Design the rotor shaft of a 3 kW servo motor, 3,000 a year. Stations are in mm from the flange face, plus toward the output.

- Output: 22 mm, ending at +55, key 8 x 7 x 25 centred at +26.5, and an M5 draw bolt in the end.
- Lip seal for a shaft of about 30, from -3 to +3. Its lip goes on from the output end.
- Bearing 6206 from -22 to -6, pressed on from the output end and held both ways by the shaft. Bearing 6205 from -204 to -189.
- Rotor core and balance rings: bore 32, from -131.5 to -33.5, pressed on from the rear.
- Brake hub: bore 30, from -155 to -139, key 6 x 6 x 14.
- Encoder hub: on the shaft from -206.5 to -219, centred without play, clocked by a 2.5 mm dowel at -208, held by an M4 screw.
- 28.6 N·m peak torque, 35 N·m bending just ahead of the 6206, 5000 rpm.

Parts arrive from both ends, so the diameters fall away from one 37 mm collar. Toward the rear they run 32.05, 30.03, 25.01 and then the encoder stub, and each part passes freely over the seats behind its own.

Stresses are low. Bending in the 22 mm neck is 32·35,000/(π·22³) = 33 MPa, and torsion beside the 4 mm deep keyway about 25 MPa, reckoned on an 18 mm core. C45 is enough, and it can be induction-hardened where the seal runs. It is turned, then its seats are ground.

The seal's track is 29.9 mm, so the 30 mm bearing slides over without scratching it, and a cone from 27 mm leads the lip on. The bearing stops against the collar; a groove of 28.6 mm in front takes a circlip. The encoder's stub tapers 1:10 from 10 mm, which centres the hub without play, and its dowel hole is reamed as deep as the axis.

The part in build123d (millimetres):

```python
"""Motor shaft."""

import math
from build123d import *

PITCH = {3: 0.5, 4: 0.7, 5: 0.8, 6: 1.0, 10: 1.5}  # ISO metric coarse
PLAY, GRIP = 0.03, 0.05  # the output end under its bore, and the brake hub's seat over its bore; the core's seat over its bore
LEAD_IN = 0.5  # chamfer on seats and spigots
BEARING_GRIP = 0.01
DOWEL_GRIP = 0.01
REAMER_ROOM = 0.6
FRONT_BEARING, FRONT_BEARING_Z = (30, 62, 16), -22  # 6206, its rear face
MOTOR_SEAL = (30, 47, 6)
REAR_BEARING, REAR_BEARING_Z = (25, 52, 15), -204  # 6205, its rear face
SHEET_T, SHEETS = 0.5, 180
STACK_L = SHEET_T * SHEETS
STACK_FRONT_Z = -37.5
STACK_REAR_Z = STACK_FRONT_Z - STACK_L
CORE_BORE = 32
BALANCE_T = 4
SHAFT_D, SHAFT_END_Z, TRACK_END_Z, COLLAR_D = 22, 55, 5, 37
TRACK_D, TRACK_LEAD_D, NECK_R = MOTOR_SEAL[0] - 0.1, 27, 1  # the bearing passes freely over the seal's track, and a cone leads the lip onto it
MOTOR_CLIP = (28.6, 5, 3.5, 2)  # DIN 471 30 x 1.5 keeps the front bearing on its collar: groove, lug, back and plier hole
DRIVE_KEY, DRIVE_KEY_Z, DRIVE_KEY_DEPTHS = (8, 7, 25), 26.5, (4, 3.3)  # depths in shaft and hub
BRAKE_KEY, BRAKE_KEY_DEPTHS = (6, 6, 14), (3.5, 2.8)
STUB_D, STUB_Z, STUB_END_Z, STUB_TAPER = 10, -205, -219, 1 / 10  # the taper centres the encoder hub without play
DOWEL_D = 2.5
DOWEL_DEPTH = 5
HUB_DOWEL_Z = -208
DRAW_THREAD, STUB_THREAD = 12, 7.2
HUB_BORE = 30
HUB_L = 16
HUB_Z = -155
SHAFT_CLIP_SLOT = 1.6


def rearward(z):
    """A sketch plane that looks toward the encoder; its y points down."""
    return Plane((0, 0, z), x_dir=(1, 0, 0), z_dir=(0, 0, -1))


def half_section(corners):
    """Half of a turned shape, from corners (diameter, z) or (diameter, z, chamfer or fillet, size)."""
    with BuildSketch(Plane.XZ) as section:
        with BuildLine():
            Polyline(*[(corner[0] / 2, corner[1]) for corner in corners], close=True)
        make_face()
        for d, z, *edge in corners:
            if edge:
                edge[0](section.vertices().sort_by_distance((d / 2, z, 0))[0], edge[1])
    return section.sketch


def drill_depth(m, thread):
    return thread + 2 * PITCH[m]


def tapped(m, thread):
    """A blind tapped hole, from z = 0 down, with its tap drill's point."""
    core, depth = m - PITCH[m], drill_depth(m, thread)
    with BuildPart() as hole:
        revolve(half_section([(0, 0), (m, 0), (m, -thread), (core, -thread), (core, -depth), (0, -depth - core / 2 * math.tan(math.radians(20)))]), Axis.Z)
    return hole.part


def pilot_drill(d):
    return round(0.95 * d, 1)


def dowel_hole():
    """A blind reamed hole, from z = 0 down; its drill goes on a little."""
    d, drill, depth = DOWEL_D - DOWEL_GRIP, pilot_drill(DOWEL_D - DOWEL_GRIP), DOWEL_DEPTH + REAMER_ROOM
    with BuildPart() as hole:
        revolve(half_section([(0, 0), (d, 0), (d, -DOWEL_DEPTH), (drill, -DOWEL_DEPTH), (drill, -depth), (0, -depth - drill / 2 * math.tan(math.radians(20)))]), Axis.Z)
    return hole.part


def groove_section(root, start, end, mouth):
    return half_section([(root, start), (root, end), (mouth, end), (mouth, start)])


BEARING_STOP_Z = FRONT_BEARING_Z + FRONT_BEARING[2]


def stub_d(z):
    return STUB_D - STUB_TAPER * (STUB_Z - z)


COLLAR_Z, HUB_STOP_Z, REAR_SHOULDER_Z = STACK_FRONT_Z + BALANCE_T, HUB_Z + HUB_L, REAR_BEARING_Z + REAR_BEARING[2]
CORE_SEAT_END_Z, NECK_Z = STACK_REAR_Z - BALANCE_T - 1, TRACK_END_Z + 1.5
FRONT_SEAT_D, REAR_SEAT_D = FRONT_BEARING[0] + BEARING_GRIP, REAR_BEARING[0] + BEARING_GRIP
SHAFT_FRONT = [(0, SHAFT_END_Z), (SHAFT_D - PLAY, SHAFT_END_Z, chamfer, 1), (SHAFT_D - PLAY, NECK_Z, fillet, NECK_R), (TRACK_LEAD_D, NECK_Z), (TRACK_D, TRACK_END_Z - 1.5),
               (TRACK_D, BEARING_STOP_Z), (FRONT_SEAT_D, BEARING_STOP_Z), (FRONT_SEAT_D, FRONT_BEARING_Z), (COLLAR_D, FRONT_BEARING_Z, chamfer, LEAD_IN)]
MOTOR_CLIP_GROOVE = (MOTOR_CLIP[0], BEARING_STOP_Z, BEARING_STOP_Z + SHAFT_CLIP_SLOT)
SHAFT_REAR = [(COLLAR_D, COLLAR_Z, chamfer, LEAD_IN), (CORE_BORE + GRIP, COLLAR_Z), (CORE_BORE + GRIP, CORE_SEAT_END_Z), (CORE_BORE - 0.4, CORE_SEAT_END_Z - 1), (CORE_BORE - 0.4, HUB_STOP_Z),
              (HUB_BORE + PLAY, HUB_STOP_Z), (HUB_BORE + PLAY, HUB_Z), (HUB_BORE - 0.4, HUB_Z - 1), (HUB_BORE - 0.4, REAR_SHOULDER_Z, chamfer, 0.3), (REAR_SEAT_D, REAR_SHOULDER_Z),
              (REAR_SEAT_D, STUB_Z, chamfer, LEAD_IN), (STUB_D, STUB_Z), (stub_d(STUB_END_Z), STUB_END_Z, chamfer, LEAD_IN), (0, STUB_END_Z)]
HUB_DOWEL_FOOT = STUB_D / 2 - DOWEL_DEPTH
SHAFT_KEYWAYS = [(DRIVE_KEY_Z, SHAFT_D / 2 - DRIVE_KEY_DEPTHS[0], DRIVE_KEY), (HUB_Z + HUB_L / 2, HUB_BORE / 2 - BRAKE_KEY_DEPTHS[0], BRAKE_KEY)]  # station, floor, key

with BuildPart() as shaft:
    revolve(half_section(SHAFT_FRONT + SHAFT_REAR), Axis.Z)
    revolve(groove_section(*MOTOR_CLIP_GROOVE, COLLAR_D), Axis.Z, mode=Mode.SUBTRACT)
    for z, floor, (width, height, length) in SHAFT_KEYWAYS:
        with BuildSketch(Plane((floor, 0, z), x_dir=(0, 0, 1), z_dir=(1, 0, 0))):
            SlotOverall(length, width)
        extrude(amount=height, mode=Mode.SUBTRACT)
    with Locations((0, 0, SHAFT_END_Z)):
        add(tapped(5, DRAW_THREAD), mode=Mode.SUBTRACT)
    with Locations(rearward(STUB_END_Z)):
        add(tapped(4, STUB_THREAD), mode=Mode.SUBTRACT)
    with Locations(Pos(HUB_DOWEL_FOOT + DOWEL_DEPTH, 0, HUB_DOWEL_Z) * Rot(0, 90, 0)):
        add(dowel_hole(), mode=Mode.SUBTRACT)

result = shaft.part
```
